Two hip drives of a humanoid robot hang on this plate, which closes the back of its pelvis. Datum: the robot's middle plane at the height of the hip axes; the plate's rear face is the drives' seat.

Drives: axes 130 to either side. The body, 96 across, passes forward through the plate; the flange, 112 across, lies on the rear face with eight M4 screws on a 104 circle, which need 8 mm or more of thread. Each reacts 151 N m at peak about its own axis.

Pelvis beam: its end face is 10 mm ahead of the drives' seat. It has M5 threads 21 and 63 to either side, and 5 mm dowels standing 3.5 proud at 49 to either side, all 77 above datum.

Cables: a grommet for an 18 mm hole on each side, 40 out and 53 up. Dry indoor air. Build rate is 100 a year.

The seat and the beam's end are 10 mm apart, so this is a flat 10 mm plate. I choose 7075 and put every countersink, thread and chamfer on the rear face, so that it is milled in one set-up.

Round each drive I leave a ring of 65 mm radius. That carries the 112 flange and keeps 11 mm of metal outside the M4 threads. The rings run up into a bridge across the middle, 52 mm high, whose underside is cut away in an arch.

The cable holes weaken the bridge most. If I count only the 30 mm above a hole and let the whole 151 N m pass there, the stress is 151,000/(10 × 30²/6) = 101 MPa, which 7075 carries easily.

The dowel holes have 0.02 mm of play, and the countersunk M5 screws finish flush.

CAD program (CadQuery, mm):

```python
"""Pelvis rear plate. x = 0 is the robot's middle plane and z = 0 the floor, so that the hip axes lie at z = 770; the rear face, the drives' seat, is at y = 112, and the robot looks toward -y."""

import math
import cadquery as cq

LEG_X = 130
HIP_ROLL_Z = 770
LEAD = 0.5  # lead-in chamfer
CLEAR = 5.5
SUNK_HEAD = 11.2
LARGE_D, LARGE_MOUNT = 96, 47
LARGE_BOLT_CIRCLE, LARGE_BOLT, LARGE_BOLT_ANGLES = 104, 4, range(0, 360, 45)
LARGE_DOWEL = 5
DOWEL_PLAY = 0.02
ROLL_FACE_Y = 65
PELVIS_REAR_Y = (ROLL_FACE_Y + LARGE_MOUNT - 10, ROLL_FACE_Y + LARGE_MOUNT)
ROLL_RING_R = 65
BEAM_SCREW_X, BEAM_DOWEL_X, BEAM_SCREW_Z = (-63, -21, 21, 63), (-49, 49), 847
HIP_CABLE_AT = (40, 823)
HIP_GROMMET_D = 18


def belt(workplane, *wheels):
    """Arcs and tangents counter-clockwise round circles (u, v, r); a negative r is a hollow."""
    lines = []
    for (au, av, ra), (bu, bv, rb) in zip(wheels, wheels[1:] + wheels[:1]):
        turn = math.atan2(bv - av, bu - au) - math.acos((ra - rb) / math.hypot(bu - au, bv - av))
        u, v = math.cos(turn), math.sin(turn)
        lines.append(((au + u * ra, av + v * ra), (bu + u * rb, bv + v * rb)))
    outline = workplane.moveTo(*lines[0][0])
    for line, after in zip(lines, lines[1:] + lines[:1]):
        outline = outline.lineTo(*line[1]).tangentArcPoint(after[0], relative=False)
    return outline.close()


roll_axes = [(s * LEG_X, HIP_ROLL_Z) for s in (1, -1)]
drive_bolts = [
    (x + LARGE_BOLT_CIRCLE / 2 * math.cos(math.radians(a)), z + LARGE_BOLT_CIRCLE / 2 * math.sin(math.radians(a)))
    for x, z in roll_axes
    for a in LARGE_BOLT_ANGLES
]

plate = belt(
    cq.Workplane("XZ", origin=(0, PELVIS_REAR_Y[1], 0)),
    (LEG_X, HIP_ROLL_Z, ROLL_RING_R),
    (70, 830, 32),
    (-70, 830, 32),
    (-LEG_X, HIP_ROLL_Z, ROLL_RING_R),
    (-38, 783, -27),
    (38, 783, -27),
).extrude(PELVIS_REAR_Y[1] - PELVIS_REAR_Y[0])

result = (
    plate.faces(">Y")
    .workplane(origin=(0, PELVIS_REAR_Y[1], 0))
    # Drive seats; threads are drawn at their major diameter
    .pushPoints(roll_axes)
    .cskHole(LARGE_D, LARGE_D + 2 * LEAD, 90)
    .pushPoints(drive_bolts)
    .hole(LARGE_BOLT)
    # Hip cables
    .pushPoints([(s * HIP_CABLE_AT[0], HIP_CABLE_AT[1]) for s in (-1, 1)])
    .cskHole(HIP_GROMMET_D, HIP_GROMMET_D + 2 * LEAD, 90)
    # Beam screws and dowels
    .pushPoints([(x, BEAM_SCREW_Z) for x in BEAM_SCREW_X])
    .cskHole(CLEAR, SUNK_HEAD, 90)
    .pushPoints([(x, BEAM_SCREW_Z) for x in BEAM_DOWEL_X])
    .hole(LARGE_DOWEL + DOWEL_PLAY)
)
```
